Coolant that drips from a lathe's door collects in a level gutter of 2.5 mm painted steel sheet, and two of these parts lead it back through the machine's sill. Measured from the gutter's underside and its rear face, each outlet is a window 40 mm wide and 22 mm high, which also takes the last 5 mm out of the gutter's floor; right behind it stands the sill's 2.5 mm wall with a hole of 41 × 23 mm, through which the part is pushed together with the gutter. Inside, the sill slopes down and away at 41° from just under the hole, and the coolant must fall onto that slope without creeping back along the wall; fine chips come with it, and 1,200 pieces are needed a year.

Since the gutter is level, any step at the outlet would hold a puddle. I bend the spout from 2 mm sheet and set it flush with the gutter's underside. Its floor then lies 0.5 mm lower than that of the 2.5 mm gutter, and the coolant runs out.

The section is a channel, 40 mm wide and 22 mm high outside, which fills the gutter's window but for its two lower corners, and passes the sill's hole with 0.5 mm to spare on each side. At those corners the bends, 4 mm in radius outside, leave gaps of up to 1.7 mm. The weld must close them, or coolant leaks out under the gutter, and it is dressed flush at the rear, where the sill's wall follows, and below, where the gutter lies on the top flange of the machine's front apron. It needs only two bends, and its open top lets chips be brushed out.

It is 24 mm long. Of that, 5 mm replace the missing floor and 2.5 mm cross the sill's wall, so 16.5 mm stand out inside and the coolant drops onto the slope well clear of the wall.

The spout is laser-cut, bent and welded into the gutter, and the two are powder-coated together, which also covers the seam.

The part in build123d (millimetres):

```python
"""Gutter spout. z = 0 is the gutter's underside; y = 0 is the spout's front end, 5 before the gutter's rear face, and y runs into the machine."""

import math
from build123d import *

THIN = 2
X, Y, Z = Vector(1, 0, 0), Vector(0, 1, 0), Vector(0, 0, 1)
HERE = Location()
AXES = {"X": (Y, Z, X), "Y": (X, Z, Y), "Z": (X, Y, Z)}


def point(frame, *at):
    return (frame * Location(Vector(*at))).position


def heading(frame, way):
    return point(frame, way) - frame.position


def rounded(corners, closed=True):
    """Lines and arcs through corners (u, v) or (u, v, radius)."""
    spots, runs, edges = [Vector(*c[:2]) for c in corners], [], []
    for k, (corner, p) in enumerate(zip(corners, spots)):
        if len(corner) > 2 and corner[2]:
            a, b = (spots[k - 1] - p).normalized(), (spots[(k + 1) % len(spots)] - p).normalized()
            half, r = math.radians(a.get_angle(b)) / 2, corner[2]
            runs.append([p + a * (r / math.tan(half)), p + (a + b).normalized() * (r / math.sin(half) - r), p + b * (r / math.tan(half))])
        else:
            runs.append([p])
    for k, run in enumerate(runs):
        following = runs[(k + 1) % len(runs)][0]
        if len(run) == 3:
            edges.append(Edge.make_three_point_arc(*run))
        if (closed or k + 1 < len(runs)) and (following - run[-1]).length > 1e-6:
            edges.append(Edge.make_line(run[-1], following))
    return Wire(edges)


def outline(*corners):
    return Face(rounded(corners))


def shifted(line, d):
    """An open line moved d to its left."""
    ways = [(Vector(*b[:2]) - Vector(*a[:2])).normalized() for a, b in zip(line, line[1:])]
    sides = [Z.cross(w) for w in [ways[0], *ways, ways[-1]]]
    return [tuple(Vector(*p[:2]) + (a + b) * (d / (1 + a.dot(b))))[:2] for p, a, b in zip(line, sides, sides[1:])]


def folded(line, t, r=None):
    """Section of a bent sheet: line is one face, the metal lies t to its left, the inside radius is one thickness."""
    r = r or abs(t)
    near, far = list(line), shifted(line, t)
    for k in range(1, len(line) - 1):
        a, b, c = (Vector(*p) for p in line[k - 1:k + 2])
        outside = (b - a).cross(c - b).Z * t > 0
        near[k], far[k] = (*near[k], r + abs(t) * outside), (*far[k], r + abs(t) * (not outside))
    return outline(*near, *far[::-1])


def placed(sketch, axis, at, frame=HERE):
    u, v, w = AXES[axis]
    return sketch.moved(frame * Plane(w * at, u, u.cross(v)).location)


def pad(sketch, axis, a, b, frame=HERE, mode=Mode.ADD):
    """Extrudes one sketch or several from a to b along an axis of the frame."""
    extrude([placed(s, axis, a, frame) for s in (sketch if isinstance(sketch, list) else [sketch])], b - a, heading(frame, AXES[axis][2]), mode=mode)


SPOUT_WIDTH = 40
SPOUT_HEIGHT = 22

half = SPOUT_WIDTH / 2
with BuildPart() as part:
    pad(folded([(-half, SPOUT_HEIGHT), (-half, 0), (half, 0), (half, SPOUT_HEIGHT)], THIN), "Y", 0, 24)

result = part.part
```
